This bracket holds the far end of a bar that supports a folded cable arm behind a server. It sits on the left side of the rack, seen from behind. Datum is a 3.5 mm swivel rivet, its axis across the rack, on the outer face of a connector's flat tail; x runs inboard, y rearward, z up. The tail, of 11 mm radius, can turn 180 degrees and must stop at both ends. An 8 mm sprung button in it locks either position, 10 mm before or behind the swivel. Pressed in, only its 4.5 mm stem still stands in the bracket's wall. The bar's underside lies at z = −24.3, on a pivot with a 2.5 mm tail at x = 8.9, y = 11.1. A sliding outer bar comes to x = 30.4. The rack unit's floor is at z = −25.9. The arm's last clip comes home with its rear side at y = 22.8, from x = 11.5 inboard and down to z = −18.2, and must stop there. Loads are 12 N down from the bar and 20 N rearward from the clip. Quantity: 50,000 a year.

Three directions have to be held: the swivel on an upright wall, the bar on a level foot and the clip against an upright stop. One blank of 1.52 mm DC01 gives all three with two bends, in a progressive die, and is then zinc-plated. Under a bar at z = −24.3 the thickness would leave only 0.05 mm above the floor, and that is too little. The swivel's play lets the bracket drop by 0.1 mm and the foot's edge tip down by another 0.5 mm. The bar's load, 11 mm behind the swivel, also turns the bracket. With the tail forward, the front one of the wall's two bosses stops this turn. The bosses just touch the tail's edge while the swivel sits mid-hole, so the drop opens 0.1 mm at 4.5 mm from the swivel. That is 0.5 mm at the foot's rear end, 22 mm from it, and bosses 0.1 mm lower would double it. With the tail rearward, only the lock button stops the turn. Its play of 0.4 mm, less the drop, leaves 0.3 mm at 10 mm from the swivel, so 0.7 mm at the rear end. The foot's rear corner thus sinks by up to 1.3 mm.

The foot therefore lies 1.5 mm higher, with its underside 1.55 mm above the floor, and keeps about 0.25 mm with all this play taken up. The bar's designer is asked to raise the bar by the same 1.5 mm, to an underside at z = −22.8, and to make what stands between arm and bar as much shorter. The skid under the arm's elbow also needs ramps of 14 mm instead of 18 mm, so that it still lifts the clip before the clip meets the bar. Between the bar's top and the clip 0.8 mm is left.

The wall has a 3.7 mm swivel hole with an 8.4 mm lock hole on each side. A throat 5.8 mm wide leads up from each lock hole. It lets the pressed stem out but not the 8 mm button. Two half-sheared bosses, 0.8 mm high, stop the tail at either end of its turn.

The foot reaches 27 mm inboard, short of the sliding bar. With 12 N at that edge, its bend sees about 51 MPa. The pivot hole is countersunk underneath, so nothing stands below the foot.

At the rear a 12 mm wide tab rises to z = −14.5, overlapping the clip by 3.7 mm.

The part in OpenSCAD (millimetres):

```openscad
/*
Support bracket. The wall takes the swivel and the lock button. The foot carries the bar and the backstop.

Here x runs outboard, against the brief's x, from the wall's inner face; y runs rearward from 9.6 mm behind the swivel, and z up from the swivel.
Lengths whose names end in _X count from 427.5 mm inboard of that face.
*/

$fn = 96;
eps = 0.01;

HEAVY_T = 1.9;
BRACKET_T = 1.52;
BAR_T = 0.91;
BEND_R = 0.8;
BAR_R = 0.5;
PLAY = 0.2;  // of a pivot, across its pin
END_PLAY = 0.2;  // of a pivot, along its pin
SHOULDER_D = 3.5;
TENON_HOLE = 2.6;
SINK_D = 4.2;
ARM_PIN_Y = 6.3;
LINK_L = 42;
REAR_LINK_A = 17.5;
CONNECTOR_PIN = [HEAVY_T / 2, 35.3];
SUPPORT_X = 425.5;
SWIVEL_Y = 59.5;
TAIL_R = 11;
LOBE_R = 7.2;
LOCK_ARM = 10;
// half-sheared stops of the tail
DOG_D = 3;
DOG_H = 0.8;
DOG_Y = 4.5;
BUTTON_D = 8;
BUTTON_PLAY = 0.4;
THROAT_Y = 13;
// the bar 1.5 mm above the brief's height, as asked of its designer: the foot sinks by up to 1.3 mm in play
BAR_Y = 1.5;
BAR_TOP = -19;
PIVOT_X = 418.5;
FOOT_FRONT = -9;
FOOT_X = 408;
HORN_X = 398.5;
HORN_W = 3.5;
// the arm's last clip comes home against the backstop
BACKSTOP_X = 400;
BACKSTOP_W = 12;
BACKSTOP_TOP = -14.5;
CLIP_W = 26.4;

INNER_H = 2 * (BAR_R + BAR_T);
OUTER_H = INNER_H + 2 * BAR_T + PLAY;
FOOT_TOP = BAR_TOP - (OUTER_H + INNER_H) / 2;
SLOT_W = SHOULDER_D + PLAY;
MOUTH_Y = ARM_PIN_Y - LINK_L * cos(REAR_LINK_A) - CONNECTOR_PIN.y;
WALL_X = SUPPORT_X + HEAVY_T + END_PLAY / 2;
SWIVEL = MOUTH_Y + SWIVEL_Y;
FOOT_BACK = SWIVEL + LOCK_ARM + LOBE_R;
LOBE_FRONT = SWIVEL - LOCK_ARM - LOBE_R;
KNEE = FOOT_TOP + BEND_R;
BACKSTOP_Y = CLIP_W / 2 + END_PLAY / 2 - BEND_R;  // where its bend begins

WALL_LINE = [
    [FOOT_FRONT, KNEE],
    [FOOT_FRONT, KNEE + 3.5, 2],
    [LOBE_FRONT, -10, LOBE_R],
    [LOBE_FRONT, LOBE_R, LOBE_R],
    [FOOT_BACK, LOBE_R, LOBE_R],
    [FOOT_BACK, KNEE]
];
FOOT_LINE = [
    [WALL_X - BEND_R, FOOT_FRONT],
    [HORN_X + 6, FOOT_FRONT, 8],
    [HORN_X, FOOT_FRONT + HORN_W, 0.7],
    [FOOT_X, FOOT_FRONT + HORN_W, 1],
    [FOOT_X, 0, 2],
    [BACKSTOP_X, 5, 2],
    [BACKSTOP_X, BACKSTOP_Y],
    [BACKSTOP_X + BACKSTOP_W, BACKSTOP_Y],
    [BACKSTOP_X + BACKSTOP_W, FOOT_BACK, 1],
    [WALL_X - BEND_R, FOOT_BACK]
];
WALL_HOLES = [
    [SWIVEL, SLOT_W],
    for (side = [1, -1]) [SWIVEL + side * LOCK_ARM, BUTTON_D + BUTTON_PLAY]
];
THROATS = [
    [SWIVEL + LOBE_R, LOBE_R, LOBE_R - PLAY],
    [SWIVEL + LOBE_R, -1],
    [SWIVEL + THROAT_Y, -1],
    [SWIVEL + THROAT_Y, LOBE_R + 3],
    [SWIVEL - THROAT_Y, LOBE_R + 3],
    [SWIVEL - THROAT_Y, -1],
    [SWIVEL - LOBE_R, -1],
    [SWIVEL - LOBE_R, LOBE_R, LOBE_R - PLAY]
];
DOGS = [for (side = [1, -1]) [SWIVEL + side * DOG_Y, -TAIL_R - DOG_D / 2]];  // they touch the tail's edge while the swivel sits mid-hole

function unit(v) = v / norm(v);

function arc(centre, r, from, to) =
    let (n = ceil(abs(to - from) / 360 * $fn))
    [for (i = [0:n]) let (a = from + (to - from) * i / n) centre + r * [cos(a), sin(a)]];

// The arc that rounds corner p, between its neighbours a and b.
function rounded(a, p, b, r) =
    let (
        u = unit(a - p),
        v = unit(b - p),
        half = acos(u * v) / 2,
        inward = unit(u + v),
        middle = atan2(-inward.y, -inward.x),
        sweep = sign(cross(u, v)) * (90 - half)
    )
    arc(p + inward * r / sin(half), r, middle + sweep, middle - sweep);

// A polygon. A corner with a third number is rounded by that radius.
module outline(corners) {
    n = len(corners);
    points = [for (corner = corners) [corner.x, corner.y]];
    polygon([
        for (i = [0:n - 1])
            each len(corners[i]) > 2
                ? rounded(points[(i + n - 1) % n], points[i], points[(i + 1) % n], corners[i][2])
                : [points[i]]
    ]);
}

// The section of the sheet where it turns up from the foot, about the bend's axis.
// Its ends reach into the flat sheet by eps.
module bend() {
    inner = BEND_R;
    outer = BEND_R + BRACKET_T;
    polygon([
        [-eps, -inner],
        each arc([0, 0], inner, -90, 0),
        [inner, eps],
        [outer, eps],
        each arc([0, 0], outer, 0, -90),
        [-eps, -outer]
    ]);
}

module dogs(x, h) {
    for (dog = DOGS)
        translate([x, dog.x, dog.y])
            rotate([0, 90, 0])
                cylinder(d = DOG_D, h = h);
}

module wall() {
    difference() {
        rotate([90, 0, 90])
            linear_extrude(BRACKET_T)
                difference() {
                    outline(WALL_LINE);
                    for (hole = WALL_HOLES)
                        translate([hole[0], 0])
                            circle(d = hole[1]);
                    outline(THROATS);
                }
        dogs(BRACKET_T - DOG_H, DOG_H + eps);
    }
    dogs(-DOG_H, DOG_H + eps);
}

module foot() {
    difference() {
        translate([-WALL_X, 0, FOOT_TOP - BRACKET_T])
            linear_extrude(BRACKET_T)
                outline(FOOT_LINE);
        translate([PIVOT_X - WALL_X, BAR_Y, FOOT_TOP - BRACKET_T - eps]) {
            cylinder(d = TENON_HOLE, h = BRACKET_T + 2 * eps);
            cylinder(r1 = SINK_D / 2 + eps, r2 = 0, h = SINK_D / 2 + eps);
        }
    }
}

module knee() {
    translate([-BEND_R, FOOT_BACK, KNEE])
        rotate([90, 0, 0])
            linear_extrude(FOOT_BACK - FOOT_FRONT)
                bend();
}

module backstop() {
    translate([BACKSTOP_X - WALL_X, BACKSTOP_Y, KNEE]) {
        rotate([90, 0, 90])
            linear_extrude(BACKSTOP_W)
                bend();
        translate([0, BEND_R, 0])
            cube([BACKSTOP_W, BRACKET_T, BACKSTOP_TOP - KNEE]);
    }
}

union() {
    wall();
    knee();
    foot();
    backstop();
}
```
